After assembly, each robot arm is filled with air at low pressure to find leaks. Two cast housings have a port for this, and your part closes it afterwards.

The port is an M8 thread, 15 mm deep from a flat seat. The seat is 21 mm across and sunk 2 mm into a round boss of 27. Take the seat as the datum. Nothing should stand more than 2 mm above the boss, because people work beside the arm. The port must keep out coolant to IP67 at 0 to 50 °C, and a fitter should be able to open it with a plain screwdriver, many times over. The only load is the test pressure, a few tenths of a bar. The housings are white painted aluminium. We need 800 a year.

A tapered plug would seal on its thread, but it would wear a cast aluminium port each time it is opened. I seal under the head instead, with an O-ring of 13 x 1.5 in a groove 1.15 deep. The head comes down metal to metal, so the squeeze is always 0.35 mm, however hard the fitter turns.

The head is 20 mm across, which leaves 1.5 mm of metal outside the groove and 0.5 mm of play in the seat. It is 3 mm high, so it stands 1 mm above the boss. The slot is 11 x 2 mm and 1.5 deep.

The shank is 12 mm long and stays clear of the port's end. A 6.2 mm relief under the head lets the thread run out, so nothing holds the head off its seat. It is turned from 6061 bar: aluminium in aluminium does not corrode as steel would here, and it takes the same white paint. But dry aluminium threads gall on each other: after some openings a dry plug could seize and tear the port. So the thread stays free of paint, and the fitter coats it with copper-free anti-seize grease each time the plug goes in. The underside of the head and its groove stay bare too: there paint would part metal from metal, and chip under the O-ring.

The model, in CadQuery:

```python
"""Port plug."""

import cadquery as cq

LEAD_IN = 0.5
FACE_GROOVE = {1: (1.5, 0.75), 1.5: (2, 1.15), 2: (3, 1.5)}
PLUG_HEAD = 20
PLUG_HEIGHT = 3
PLUG_THREAD = 8
PLUG_LENGTH = 12
PLUG_SLOT = (11, 2, 1.5)
PLUG_RELIEF = (6.2, 2)
PLUG_O_RING = (13, 1.5)


def face_groove(inside, cord, z, side=1):
    """For an O-ring, in a face at z that looks toward side."""
    width, depth = FACE_GROOVE[cord]
    return (
        cq.Workplane("XY", origin=(0, 0, z))
        .circle(inside / 2 + width)
        .circle(inside / 2)
        .extrude(-side * depth)
    )


def make_port_plug():
    """Painted on the head's top and rim only. Its thread gets copper-free anti-seize grease each time it goes in."""
    plug = (
        cq.Workplane("XY")
        .circle(PLUG_HEAD / 2)
        .extrude(PLUG_HEIGHT)
        .faces(">Z")
        .edges()
        .chamfer(LEAD_IN)
        .faces("<Z")
        .workplane()
        .circle(PLUG_RELIEF[0] / 2)
        .extrude(PLUG_RELIEF[1])
        .faces("<Z")
        .workplane()
        .circle(PLUG_THREAD / 2)
        .extrude(PLUG_LENGTH - PLUG_RELIEF[1])
        .faces("<Z")
        .edges()
        .chamfer(1)
    )
    plug = plug.cut(face_groove(*PLUG_O_RING, 0, -1))
    slot = (
        cq.Workplane("XY", origin=(0, 0, PLUG_HEIGHT))
        .slot2D(*PLUG_SLOT[:2])
        .extrude(-PLUG_SLOT[2])
    )
    return plug.cut(slot)


result = make_port_plug()
```
